Shelves in a dry cabinet rest on racks, one on each side wall. Each rack has two of these uprights, 310 mm apart, and thirteen rails between them. One design should serve all four places.

Take the upright's mid-height as datum:

- **Wall:** M4 screws at +92 and -92 mm, each through a metal spacer 9 mm across and 3 mm thick. These contacts also earth the rack.
- **Rails:** 3.2 mm stainless steel wire, butt-welded on at 12.7 mm steps from -76.2 to +76.2 mm. Their ends aim at the upright's axis, 4 mm from the wall.
- **Shelves:** their edges slide past 8 mm from the wall.

Each of up to four shelves puts 50 N on one rail end, 22.7 mm from the upright's axis. The chamber holds dry nitrogen and is wiped with diluted isopropanol. Yearly need: 1,600.

An upright takes up to 4 x 50 = 200 N from the shelves and passes it to two wall screws. It is 5 mm hard-drawn 304 wire, which welds to the stainless rails, conducts charge and needs no coating against the wipe. Four rail ends bring at most 200 x 22.7 / 12.3 mm³ = 370 MPa of bending, against 600 for the hard-drawn wire. The rail welds soften it locally, so the first rack's load test must cover the uprights too.

The wire stays straight, and its last 11 mm at each end is pressed to a flat 2 mm thick and 9.8 mm wide. That keeps the wire's section of about 19.6 mm² and gives the screw and spacer a face to clamp. A 4.3 mm hole leaves 2 x 2.75 x 2 = 11 mm², so even 200 N on one end is only 18 MPa.

The flats are centred on the axis, which holds the round part 1.5 mm off the wall. The full round runs to 80.5 mm from the middle, past the last rail weld. Both ends are alike, so one piece fits all four places.

CAD program (FreeCAD, mm):

```python
"""Rack upright."""

import FreeCAD as App
import Part
from FreeCAD import Vector
import math

RACK_HOLES = 184
POST_D, POST_END, POST_FLAT, POST_HOLE = 5, 5.5, 11, 4.3
FLAT_T, FLAT_W = 0.4 * POST_D, 1.96 * POST_D


def rounded_rectangle(width, height, radius, z):
    """A centred rectangle with round corners, as a wire at height z."""
    x, y = width / 2, height / 2
    a, b = x - radius, y - radius
    d = radius * math.sqrt(0.5)
    edges = [
        Part.Arc(Vector(x, b, z), Vector(a + d, b + d, z), Vector(a, y, z)),
        Part.LineSegment(Vector(a, y, z), Vector(-a, y, z)),
        Part.Arc(Vector(-a, y, z), Vector(-a - d, b + d, z), Vector(-x, b, z)),
        Part.LineSegment(Vector(-x, b, z), Vector(-x, -b, z)),
        Part.Arc(Vector(-x, -b, z), Vector(-a - d, -b - d, z), Vector(-a, -y, z)),
        Part.LineSegment(Vector(-a, -y, z), Vector(a, -y, z)),
        Part.Arc(Vector(a, -y, z), Vector(a + d, -b - d, z), Vector(x, -b, z)),
        Part.LineSegment(Vector(x, -b, z), Vector(x, b, z)),
    ]
    return Part.Wire([e.toShape() for e in edges])


flat = RACK_HOLES / 2 + POST_END - POST_FLAT
full = flat - 1.2 * POST_D

post = Part.makeCylinder(POST_D / 2, 2 * full, Vector(0, 0, -full))
post.rotate(Vector(0, 0, 0), Vector(0, 0, 1), 45)

round_section = rounded_rectangle(POST_D, POST_D, POST_D / 2 - 0.01, full)
flat_section = rounded_rectangle(FLAT_T, FLAT_W, 0.3, flat)
end = Part.makeLoft([round_section, flat_section], True, False)
end = end.fuse(Part.Face(flat_section).extrude(Vector(0, 0, POST_FLAT)))
hole = Part.makeCylinder(POST_HOLE / 2, POST_D, Vector(-POST_D / 2, 0, RACK_HOLES / 2), Vector(1, 0, 0))
end = end.cut(hole)

post = post.fuse([end, end.mirror(Vector(0, 0, 0), Vector(0, 0, 1))]).removeSplitter()

result = post
Part.show(result)
```
